One layer of one tooth in a servo motor's stator. Twelve equal segments close into a ring; each stack is 48 mm long. Radii are from the motor's axis, with the tooth's middle at 0°.

- Rotor: eight poles, up to 5000 rpm, 26.2 mm across over its tape. Keep 0.4 mm of air.
- Frame: bore 53.97 to 54.00 mm, shrunk on with 0.10 to 0.13 mm of interference.
- Neighbouring segments meet it at ±15° and must line up without a fixture.
- Coil: 212 turns of 0.29 mm wire, 0.32 mm over the enamel, wound on the tooth before the ring is closed. A 0.2 mm film lies between.
- An end insulator has a 1.38 mm peg at radius 25.2 mm.
- Winding at up to 130 °C.
- 20,000 motors a year, so 240,000 stacks.

Eight poles at 5000 rpm give a field of 333 Hz, so the iron must be thin, insulated sheet. I take 0.5 mm M400-50A: 96 sheets a stack. Millions of equal pieces mean a progressive die, and bonding varnish on the strip joins the sheets without rivets or welds.

The outside is 54.1 mm, for the shrink fit, and the bore 27 mm, for the air gap. The tooth is 4.2 mm wide and widens to a 5.2 mm shoe, which leaves a mouth of about 1.8 mm between shoes. That is too narrow to wind through neatly, but here the tooth is wound in the open.

Each side of the tooth has about 27 mm² of slot, for 17 mm² of enamelled wire and its film. The yoke is 2.6 mm at the joints, more than half the tooth, since the tooth's flux divides there.

A round tongue of 0.6 mm radius on one side enters a groove of 0.62 mm radius in the next segment. Equal radii would leave no play: a tongue only 0.01 mm larger in radius than its groove would hold the joint 0.11 mm open, and the ring would not close. The 0.02 mm between them takes an error of 0.01 mm on each radius. The peg's hole is 1.5 mm.

The model, in build123d:

```python
"""Stator lamination."""

import math
from build123d import *

SIZE = 60


def polar(r, angle):
    return r * math.cos(math.radians(angle)), r * math.sin(math.radians(angle))


TEETH = 12
SHEET = 0.5
STATOR_D, STATOR_BORE = 54.1, 27  # shrunk into the frame with retaining compound: 0.10 to 0.13 tight, and still 0.045 at 110 C
TOOTH_W, SHOE_W, SLOT_FROM, SLOT_TO, SLOT_R = 4.2, 5.2, 14.6, 23.6, 0.4  # with the magnets at 100 C: 1.4 N m at 2.8 A, 3.9 N m at 8.5 A
TONGUE_AT = 25.7
TONGUE_R = 0.6
TONGUE_PLAY = 0.02  # the groove's radius is larger by this, so that the joint closes
PEG_AT = 25.2
PEG_HOLE = 1.5


def annulus(inner, outer, z=0):
    with BuildSketch(Plane.XY.offset(z)) as sketch:
        Circle(outer / 2)
        Circle(inner / 2, mode=Mode.SUBTRACT)
    return sketch.sketch


half = 180 / TEETH
with BuildPart() as lamination:
    with BuildSketch():
        add(annulus(STATOR_BORE, STATOR_D))
        Polygon((0, 0), polar(SIZE, -half), polar(SIZE, half), align=None, mode=Mode.INTERSECT)
        for side in (1, -1):
            with Locations(((SLOT_FROM + SLOT_TO) / 2, side * (TOOTH_W / 2 + 5))):
                RectangleRounded(SLOT_TO - SLOT_FROM, 10, SLOT_R, mode=Mode.SUBTRACT)
            with Locations((SLOT_FROM, side * (SHOE_W / 2 + 2))):
                Rectangle(6, 4, mode=Mode.SUBTRACT)
        with Locations(polar(TONGUE_AT, half)):
            Circle(TONGUE_R)
        with Locations(polar(TONGUE_AT, -half)):
            Circle(TONGUE_R + TONGUE_PLAY, mode=Mode.SUBTRACT)
        with Locations((PEG_AT, 0)):
            Circle(PEG_HOLE / 2, mode=Mode.SUBTRACT)
    extrude(amount=SHEET)

result = lamination.part
```
